Moving iron of a 50 Hz solenoid that works in hydraulic oil. It pushes a valve spool through a loose pin. Distances are from its front face, at rest.

- It slides in a tube with a 24 mm bore.
- The pole's flat face is 3.5 mm ahead. A push pin, 4 mm across flats, comes out of its centre and touches the front face.
- A spring, 6.5 mm outside and giving 13.5 N at 21.7 mm long, presses it forward. The spring's fixed end is a 10 mm pin head at 24.7 mm.
- That head must not be touched when the part is pushed back 3.5 mm, and it pushes on the rear face for hand operation.
- Peak flux is 0.56 mWb. It must let go when current stops.
- The tube is full of oil, which has to pass from end to end as it moves.
- 6,000 cycles an hour; 40,000 pieces a year.

Alternating flux drives eddy currents in solid iron, and trapped oil brakes it. Four slits deal with both: 2 mm wide and cut in to 5 mm from the axis, they interrupt the current paths and open 4 × 2 × 6.9 = 55 mm² for oil.

The material is annealed ferritic stainless 430, magnetic but with a higher resistivity than plain iron. It is turned, slit and ground to 23.82 mm, then plated with 50 microns of electroless nickel. That leaves 0.08 mm of play in the bore. The hard skin takes the wear and, being non-magnetic, keeps a small gap at the pole so that the part lets go. For that the nickel must hold at least 11% phosphorus and stay as plated: ordinary nickel plate is magnetic, and hardening at 400 °C makes this one magnetic too.

At 20 mm long it stays 1.2 mm off the pin head when pushed back 3.5 mm. The spring's pocket is 7 mm wide and 17 mm deep, which gives the spring its 21.7 mm. The iron left round it is about 352 mm², so flux peaks near 1.6 T. There is no reserve.

The part in FreeCAD (millimetres):

```python
"""Armature. Its hard, non-magnetic nickel skin keeps iron off iron in the bore and on the pole."""

import FreeCAD as App
import Part
from FreeCAD import Vector

BREAK = 0.5
TUBE_BORE = 24
ARMATURE_D, ARMATURE_L, SLITS, SLIT_W, SLIT_ROOT = TUBE_BORE - 0.18, 20, 4, 2, 5  # before plating
POCKET_D = 7
POCKET_DEPTH = 17

armature = Part.makeCylinder(ARMATURE_D / 2, ARMATURE_L)
armature = armature.makeChamfer(BREAK, [e for e in armature.Edges if isinstance(e.Curve, Part.Circle)])
armature = armature.cut(Part.makeCylinder(POCKET_D / 2, POCKET_DEPTH, Vector(0, 0, ARMATURE_L - POCKET_DEPTH)))

# the slits break the eddy currents and let oil past
slit = Part.makeBox(ARMATURE_D / 2, SLIT_W, ARMATURE_L, Vector(SLIT_ROOT, -SLIT_W / 2, 0))
for i in range(SLITS):
    armature = armature.cut(slit.rotated(Vector(0, 0, 0), Vector(0, 0, 1), i * 360 / SLITS))

result = armature
Part.show(result)
```
